A moulded cover closes each side of a robot's shoulder, and this gasket keeps hosed water out between the cover's rim and a milled aluminium face. From the shoulder axis, the rim is a round of 56 to 58 mm radius that runs down into a tongue, 61 mm wide at 55 mm below the axis and 33 mm wide at its end, 90 mm below. Five screws pass at (0, 52), (±49, 17) and (±32, −43) mm, each in a metal sleeve of 5 mm diameter that holds rim and face 1.25 mm apart. On one side of the arm a 92 mm hub stands up inside the rim. The moulded rim isn't perfectly flat, and the cover comes off for service. One design should serve both sides, 800 pieces a year.

A moulded rim with only five screws can't press solid rubber evenly, so the gasket is closed-cell foam. It is 2 mm thick when free, and the sleeves stop it at 1.25 mm. That is 37.5 % of squeeze, enough to follow an uneven rim without bowing the cover.

It is a band 3.5 mm wide, 0.3 mm inside the rim so that no edge shows. At each screw it widens to a 10 mm eye with a 5.1 mm hole, which slips over the sleeve and locates the gasket. The eyes can't grow much: the upper three come within about 1 mm of the 92 mm hub.

The outline is symmetrical left to right, so the same piece fits both sides. It is cut by laser from sheet and needs no tool.

The part in CadQuery (millimetres):

```python
"""Shoulder gasket, drawn flat with y up; the shoulder axis passes through (0, 320)."""

import math
import cadquery as cq

SHOULDER_Z = 320
FOAM, FOAM_GAP = 2, 1.25  # foam under the covers, free and squeezed
LIMITER = (3.8, 5)
TURRET_ROWS = [(151.5, -79, 79, 79, 2), (185, -78, 78, 79, 2), (212, -77, 77, 82, 2), (230, -73, 73, 86, 2.1), (246, -57, 57, 89, 2.4),
               (262, -44, 44, 92, 3.5), (278, -47, 47, 95, 4.6), (297, -56, 56, 98, 5.5)]
CHEEK_R = 60
CHEEK_CROWN = 100
CHEEK_SEAM = 82
SHOULDER_COVER_Z = 230
SHOULDER_SCREWS = [(0, 372), (49, 337), (-49, 337), (32, 277), (-32, 277)]


def disc(d, centre=(0, 0)):
    return cq.Face.makeFromWires(cq.Wire.makeCircle(d / 2, cq.Vector(*centre, 0), cq.Vector(0, 0, 1)))


def loop(points):
    spline = cq.Edge.makeSpline([cq.Vector(*p) for p in points], periodic=True, parameters=list(range(len(points) + 1)))
    return cq.Wire.assembleEdges([spline])


def oval(a0, a1, b, n, count=32):
    """A section from a0 to a1, b to each side; n = 2 is an ellipse, 6 nearly square."""
    power = lambda v: math.copysign(abs(v) ** (2 / n), v)
    fine = [((a0 + a1) / 2 - (a1 - a0) / 2 * power(math.cos(t)), b * power(math.sin(t))) for t in (k * math.pi / 400 for k in range(801))]
    run = [0]
    for p, q in zip(fine, fine[1:]):
        run.append(run[-1] + math.dist(p, q))
    out, i = [], 0
    for k in range(count):
        s = run[-1] * k / count
        while run[i + 1] <= s:
            i += 1
        out.append(tuple(p + (q - p) * (s - run[i]) / (run[i + 1] - run[i]) for p, q in zip(fine[i], fine[i + 1])))
    return out


def even(rows, count):
    """Rows at even steps, on curves that pass through the given ones without overshoot."""
    steps = [math.hypot(b[0] - a[0], max(abs(v - u) for u, v in zip(a[1:4], b[1:4]))) for a, b in zip(rows, rows[1:])]
    rates = [[(v - u) / h for u, v in zip(a, b)] for a, b, h in zip(rows, rows[1:], steps)]
    slopes = [rates[0], *([2 * p * q / (p + q) if p * q > 0 else 0 for p, q in zip(a, b)] for a, b in zip(rates, rates[1:])), rates[-1]]
    out = []
    for i in range(count):
        s, k = i * sum(steps) / (count - 1), 0
        while k < len(steps) - 1 and s > steps[k]:
            s, k = s - steps[k], k + 1
        t, h = s / steps[k], steps[k]
        out.append([(1 + 2 * t) * (1 - t) ** 2 * a + t * (1 - t) ** 2 * h * p + t * t * (3 - 2 * t) * b + t * t * (t - 1) * h * q
                    for a, b, p, q in zip(rows[k], rows[k + 1], slopes[k], slopes[k + 1])])
    return out


def barrel_end(centre, r, crown, n):
    """Rows that close a link round its joint, with a domed face to each side."""
    turns = [math.radians(a) for a in (0, 15, 30, 42, 53, 63, 72, 80, 85)]
    return [(centre + r * math.sin(t), -r * math.cos(t), r * math.cos(t), crown * (1 - math.sin(t) ** n) ** (1 / n), n + (2.2 - n) * math.sin(t) ** 8) for t in turns]


def sculpt(rows, count):
    """A smooth solid through rows along z."""
    return cq.Solid.makeLoft([loop([(a, y, s) for a, y in oval(a0, a1, b, n)]) for s, a0, a1, b, n in even(rows, count)])


def inset(points, by):
    """An anticlockwise outline, moved inward."""
    p, n = [cq.Vector(*q) for q in points], len(points)
    ways = [((p[(k + 1) % n] - p[k]).normalized() + (p[k] - p[k - 1]).normalized()).normalized() for k in range(n)]
    return [(q.x - by * w.y, q.y + by * w.x, 0) for q, w in zip(p, ways)]


def turret_skin():
    return sculpt([*TURRET_ROWS, *barrel_end(SHOULDER_Z, CHEEK_R, CHEEK_CROWN, 6)], 22)


def shoulder_cover_outline(by, level):
    """The covers' reach at y = level: a tongue down the cheek's neck, and everything above it."""
    half = [(17 - 0.7 * by, SHOULDER_COVER_Z + by), (31 - 0.9 * by, 265 + 0.5 * by), (70 - by, 315 + 0.4 * by), (70 - by, 400 - by)]
    points = [*half, *[(-x, z) for x, z in half[::-1]]]
    face = cq.Face.makeFromWires(cq.Wire.makePolygon([cq.Vector(x, z, 0) for x, z in points], close=True))
    face = face.fillet2D(7.5 - by, [v for v in face.Vertices() if v.Y < SHOULDER_COVER_Z + 10])
    return face.moved(cq.Location(cq.Plane.named("XZ", (0, level, 0)))).outerWire()


SHOULDER_RIM = CHEEK_SEAM + FOAM_GAP


def shoulder_shell():
    reach = cq.Solid.makeLoft([shoulder_cover_outline(0.4, SHOULDER_RIM), shoulder_cover_outline(0.4 + 0.6, 104)], True)
    return max(turret_skin().intersect(reach).Solids(), key=lambda s: s.Volume())


def rim_points(shell, count=60):
    """The outline of a cover's rim, seen along its pull."""
    rim = cq.Workplane(obj=shell).faces("<Y").val().outerWire()
    points = [(p.x, p.z) for p in (rim.positionAt(k / count) for k in range(count))]
    turn = sum(p[0] * q[1] - p[1] * q[0] for p, q in zip(points, points[1:] + points[:1]))
    return points if turn > 0 else points[::-1]


def gasket_outline(points, spots):
    """A band 3.5 wide just inside the rim, with an eye at each screw."""
    outer, inner = [cq.Face.makeFromWires(loop(inset(points, by))) for by in (0.3, 3.8)]
    opening = inner.cut(*[disc(10, at) for at in spots]).clean()
    band = outer.cut(*opening.Faces()).clean()
    return band.cut(*[disc(LIMITER[1] + 0.1, at) for at in spots]).clean().Faces()[0]


face = gasket_outline(rim_points(shoulder_shell(), 72), SHOULDER_SCREWS)
thickness = FOAM

result = cq.Workplane(obj=cq.Solid.extrudeLinear(face, cq.Vector(0, 0, thickness))).clean()
```
